A 6 mm pin in the car's inlet slides up to 20 mm into this contact, which passes 32 A on to a 6 mm² stranded core with no more than 0.5 milliohm, 7,000 times in ten years. Measured from its mouth, it has a room 8.4 mm across for the first 26 mm, then a 10.5 mm bore up to 33 mm in which it must be held both ways and sealed against water by an O-ring of 8 x 1.5 mm; beyond that it passes a 6.8 mm hole. A steel band, 4 mm wide and 7.4 mm inside, sits round it 4 mm behind the mouth and supplies the contact pressure; 250,000 are needed a year.

Water must not run through the contact into the housing, so I turn it from solid bar and leave 9 mm of metal between pin bore and crimp bore. Phosphor bronze is springy enough to follow the pin and conducts well enough. The plating is silver under gold.

The bore is reamed to 6.1 mm and slit crosswise, 22 mm deep, into four fingers 0.8 mm thick. Being 0.1 mm over the pin, each finger bears with its middle and not with its sawn edges once the band closes it. A shallow groove keeps the band in place. There the fingers still have 11 mm² together, so 32 A is 2.9 A/mm².

A 10.3 mm collar carries the O-ring in a groove that leaves 1.2 mm for the 1.5 mm cord, a 20% squeeze. The rear bore, 3.6 mm wide and 9 mm deep, is crimped on the core, and a 1.5 mm hole shows that the strands are home.

The model, in build123d:

```python
"""Power socket."""

import math
from collections import namedtuple
from build123d import *

PLAY = 0.2
ON_BASE = (Align.CENTER, Align.CENTER, Align.MIN)
Size = namedtuple("Size", "tube mouth room seat fingers bore band band_w sink band_free ring barrel crimp crimp_depth sight sleeve")
POWER = Size(tube=13.8, mouth=6.8, room=8.4, seat=10.5, fingers=7.7, bore=6.1, band=0.25, band_w=4, sink=0.15, band_free=37,
             ring=8, barrel=5.2, crimp=3.6, crimp_depth=9, sight=1.5, sleeve=8.6)
BORE_DEPTH, REAM_DEPTH, REAM_STOCK, SLIT_W, SLIT_DEPTH, LEAD_IN, LEAD_LENGTH = 24, 23, 0.1, 1, 22, 0.5, 2
COLLAR_FROM = 26
COLLAR_TO = 33
SOCKET_LENGTH = 44
GLAND_DEPTH = 1.2
GROOVE_W = 2
GROOVE_AT = 29.5
EDGE = 0.3
BAND_AT = 4
DRILL_POINT = math.tan(math.radians(20)) / 2  # of a 140 degree drill, in diameters


def turned(points):
    """A solid of revolution about Z through (radius, z) points."""
    with BuildPart() as solid:
        with BuildSketch(Plane.XZ):
            Polygon(*points, align=None)
        revolve(axis=Axis.Z)
    return solid.part


def socket_outline(size):
    """(radius, z) from the mouth to the end of the crimp barrel, without the grooves."""
    fingers, collar, barrel = size.fingers / 2, (size.seat - PLAY) / 2, size.barrel / 2
    return [(fingers, 0), (fingers, -COLLAR_FROM), (collar, -COLLAR_FROM), (collar, EDGE - COLLAR_TO), (collar - EDGE, -COLLAR_TO),
            (barrel, -COLLAR_TO), (barrel, EDGE / 2 - SOCKET_LENGTH), (barrel - EDGE / 2, -SOCKET_LENGTH)]


def groove(d, width, at):
    """The room of a groove round Z, d across its floor."""
    return turned([(d / 2, -at - width / 2), (d, -at - width / 2), (d, width / 2 - at), (d / 2, width / 2 - at)])


size = POWER

crimp_floor, bore, drilled = size.crimp_depth - SOCKET_LENGTH, size.bore / 2, size.bore / 2 - REAM_STOCK
with BuildPart() as socket:
    add(turned([(0, 0), *socket_outline(size), (0, -SOCKET_LENGTH)]))
    add(turned([(0, 0), (bore + LEAD_IN, 0), (bore, -LEAD_LENGTH), (bore, -REAM_DEPTH), (drilled, -REAM_DEPTH), (drilled, -BORE_DEPTH),
                (0, -BORE_DEPTH - 2 * DRILL_POINT * drilled)]), mode=Mode.SUBTRACT)
    add(turned([(0, -SOCKET_LENGTH), (size.crimp / 2 + PLAY, -SOCKET_LENGTH), (size.crimp / 2, PLAY - SOCKET_LENGTH),
                (size.crimp / 2, crimp_floor), (0, crimp_floor + DRILL_POINT * size.crimp)]), mode=Mode.SUBTRACT)
    add(groove(size.fingers - 2 * size.sink, size.band_w + PLAY, BAND_AT), mode=Mode.SUBTRACT)
    add(groove(size.seat - 2 * GLAND_DEPTH, GROOVE_W, GROOVE_AT), mode=Mode.SUBTRACT)
    with PolarLocations(0, 2, angular_range=180):
        Box(size.seat, SLIT_W, 2 * SLIT_DEPTH, mode=Mode.SUBTRACT)
    with Locations(Pos(Z=crimp_floor - size.sight) * Rot(X=-90)):  # shows that the strands are home, and drains the plating bath
        Cylinder(size.sight / 2, size.barrel, align=ON_BASE, mode=Mode.SUBTRACT)

result = socket.part
```
